Current leaves each rotor of our variable transformer through a collector ring that turns with the shaft. We need the spring that presses two silver-graphite buttons up against it, 480 a year.

Take the shaft's axis and the spring's seat as datum. The seat is the ends of two brass supports with M5 threads, 10 mm across, 42 mm to either side and 43 mm in front. They stand 0.2 mm proud of an insulating plate. A copper strap lies on top of the spring there, from 34 to 52 mm in front, and takes the current on. The ring's running face looks down, 9.5 mm above the seat, between radii 30 and 52 mm. The buttons are 12 mm across and 4 mm thick, and wear slowly.

Each needs 5 to 8 N. Together they carry 35 A. Three earthed screw heads round the shaft reach 24 mm to either side; keep live metal 5.5 mm away from them.

This piece is both spring and conductor, so it is phosphor bronze, 0.8 mm thick, laser cut, bent and tinned for its joints.

It is a fork. A root 98 × 18 mm lies under the strap, and two arms 14 mm wide pass either side of the shaft. Their inner edges are 35 mm out, nearly 11 mm from the earthed heads. The arms rise 4.7 mm to flat ends, where the buttons sit 18 mm behind the axis, at radius 46 mm on the ring.

Unloaded, the arms are bent 6° higher than they sit, about 4.9 mm at the button. The ring presses them down, away from the strap, so they bend from the edge of the supports, 56 mm from the button. This gives 3 × 110,000 × 0.597 × 4.9/56³ = 5.5 N, and 210 MPa at the root. Long arms keep the rate low: 1 mm of wear costs only 1.1 N.

Even so, the force falls below the 5 N needed after 0.4 mm of wear. Before the spring is made, the 6° must become 7°: 5.8 mm at the button gives 6.5 N and 240 MPa, and lasts for 1.3 mm of wear.

Each arm carries 17.5 A on 11.2 mm², or 1.6 A/mm².

The model, in CadQuery:

```python
"""Collector spring. A fork whose arms press two contacts up against the collector ring.

Drawn as it sits, pressed down by the ring. It is made with its arms bent further up, at the bend next to the root.
"""

import math

import cadquery as cq

CLEAR = {3: 3.4, 4: 4.5, 5: 5.5, 6: 6.6, 8: 9, 10: 11, 12: 13}
PAD_T = 3
SEAT_Z = 18.5
CORE_H = 45
WIRE = (2.24, 4.5)
FORM_FLOOR = 4
TRACK_RISE = WIRE[1] + 1
COIL_H = CORE_H + 2 * (FORM_FLOOR + TRACK_RISE + WIRE[1])
COIL_Z = SEAT_Z + PAD_T + COIL_H / 2
LAYERS_Z = COIL_Z + CORE_H / 2 + FORM_FLOOR + 2 * WIRE[1]
CLAMP_T = 16
CLAMP_BOSS = (152, 9)
CUSHION_T, CUSHION_SQUEEZE = 8, 1.2
BASE_TOP = LAYERS_Z + CUSHION_T - CUSHION_SQUEEZE - CLAMP_BOSS[1]
STRAP_BUSH_L = CLAMP_T + 0.2
WIPER_Z = BASE_TOP + STRAP_BUSH_L
RADIATOR_Z = 122
RING_T = 5
CONTACT_T = 4
CONTACT_X = 42
WIPER_T, WIPER_ARM, WIPER_ROOT, WIPER_ROOT_Y, WIPER_BENDS, WIPER_TIP = 0.8, 14, 18, -43, (-29, 7), 27


def pair(pitch):
    return [-pitch / 2, pitch / 2]


STRAP_SCREWS = [(x, WIPER_ROOT_Y) for x in pair(2 * CONTACT_X)]


def edge_at(point):
    """The edge along X whose middle is at this (y, z) point."""
    return cq.selectors.NearestToPointSelector((0, *point))


rise = RADIATOR_Z - RING_T - CONTACT_T - WIPER_T - WIPER_Z
x, root = CONTACT_X - WIPER_ARM / 2, WIPER_ROOT_Y + WIPER_ROOT / 2
r = 2  # inner bend radius

# The bends on the lower and the upper face of the sheet
slope = math.atan2(rise, WIPER_BENDS[1] - WIPER_BENDS[0])
shift = WIPER_T * math.tan(slope / 2)
low_1, low_2 = (WIPER_BENDS[0], 0), (WIPER_BENDS[1], rise)
top_1, top_2 = (WIPER_BENDS[0] - shift, WIPER_T), (WIPER_BENDS[1] - shift, rise + WIPER_T)

sheet = (
    cq.Workplane("YZ")
    .polyline([
        (root - WIPER_ROOT, 0), low_1, low_2, (WIPER_TIP, rise),
        (WIPER_TIP, rise + WIPER_T), top_2, top_1, (root - WIPER_ROOT, WIPER_T),
    ])
    .close()
    .extrude(x + WIPER_ARM, both=True)
    .edges(edge_at(top_1) + edge_at(low_2))
    .fillet(r)
    .edges(edge_at(low_1) + edge_at(top_2))
    .fillet(r + WIPER_T)
)

gap = (
    cq.Workplane("XY")
    .center(0, (root + WIPER_TIP) / 2)
    .rect(2 * x, WIPER_TIP - root)
    .extrude(2 * rise)
    .edges("|Z and <Y")
    .fillet(3)
)

screw_holes = cq.Workplane("XY").pushPoints(STRAP_SCREWS).circle(CLEAR[5] / 2).extrude(WIPER_T)

result = sheet.cut(gap).cut(screw_holes)
```
